- Closes the back of a bench chiller, lets out about 32 m³/h of warm air and carries the mains cord's entry.
- Datum: cabinet's middle at bench level; x to the right seen from the rear, z up, in mm.
- It lies on the side walls' returns, whose edges are at x ±61. M4 threads at x ±68, z 28, 403 and 528. The walls end at z 18.8.
- The deck's rim hangs down outside it to z 545; the rim's inner face is 2 mm outside the returns. The deck's underside is at z 558.
- The shelf's rear flange stands 2.8 mm in from the returns' outer face, over x ±77 and z 240 to 260.
- Cord gland M20 at x 40, z 38.
- Earth tab inside at x 34, z 519; a label of 56 × 38 mm covers its stud outside.
- Spilled water runs down the rim and must stay outside.
- No opening may admit a 12 mm test finger.
- Taken off to reach hoses and wiring.
- Quantity: 1,000 a year.

A flat sheet is enough here, because the side walls' returns support both long edges and the gap between them is only 122 mm. It is 1.2 mm DC01, punched and powder coated, with no folds.

- **Thickness.** Only 2 mm is free between returns and deck rim. The 1.2 mm sheet leaves 0.8 mm for paint and bend errors.
- **Outline.** At 155 mm wide it laps 16.5 mm of each return, with 5 mm holes for the six screws. Its top edge is at z 553, 8 mm above the rim's lower edge, so spills drip off outside the panel.
- **Vents.** 178 square holes of 9 mm stop the test finger. The shelf's flange blocks 20 of them, and the returns cover 1.1 mm of the outer columns. That leaves 158 × 81 mm² less 3 cm² = 125 cm², and 32 m³/h passes at about 0.7 m/s.
- **Cord.** The gland's hole is 20.5 mm and lies below the vents, with 11 mm of sheet between.
- **Earth.** A 4 mm hole takes a clinched stud. Its thread and a seat 16 mm across on the inside are masked from the powder, so that the tab lies on bare steel.

The model, in FreeCAD:

```python
"""Rear panel. Its inner face is at y = 0, 244 mm behind the cabinet's middle."""

import FreeCAD as App
import Part
from FreeCAD import Vector

Y = Vector(0, 1, 0)
BOTH = (-1, 1)
FOOT_H = 20
PANEL_W, PANEL_SCREW_X, PANEL_SCREW_Z = 155, 68, (28, 403, 528)
VENT, VENT_PITCH = 9, 12.8
REAR_VENTS = (10, 19, 179)
PANEL_TOP = 553
REAR_LABEL_AT = (34, 519)
SHEET = 1.2
CLEAR = {3: 4, 4: 5}
HOLE_PLAY = 0.5
SKIRT_Z = FOOT_H - SHEET
GLAND_AT = (40, 38)
GLAND_D = 20


def pierce(x, z, d):
    """A cutter for a round hole through the sheet."""
    return Part.makeCylinder(d / 2, SHEET + 2, Vector(x, -SHEET - 1, z), Y)


def vents(columns, rows, z, pitch=VENT_PITCH):
    """A field of square holes; three are left out at each corner."""
    return [Part.makeBox(VENT, SHEET + 2, VENT,
                         Vector((i - (columns - 1) / 2) * pitch - VENT / 2,
                                -SHEET - 1,
                                z + (j - (rows - 1) / 2) * pitch - VENT / 2))
            for i in range(columns) for j in range(rows)
            if (min(i, columns - 1 - i), min(j, rows - 1 - j)) not in ((0, 0), (0, 2), (2, 0))]


panel = Part.makeBox(PANEL_W, SHEET, PANEL_TOP - SKIRT_Z, Vector(-PANEL_W / 2, -SHEET, SKIRT_Z))

holes = [pierce(i * PANEL_SCREW_X, z, CLEAR[4]) for i in BOTH for z in PANEL_SCREW_Z]
holes.append(pierce(*GLAND_AT, GLAND_D + HOLE_PLAY))  # M20 gland
holes.append(pierce(*REAR_LABEL_AT, 4))
holes += vents(*REAR_VENTS)

result = panel.cut(holes)
Part.show(result)
```
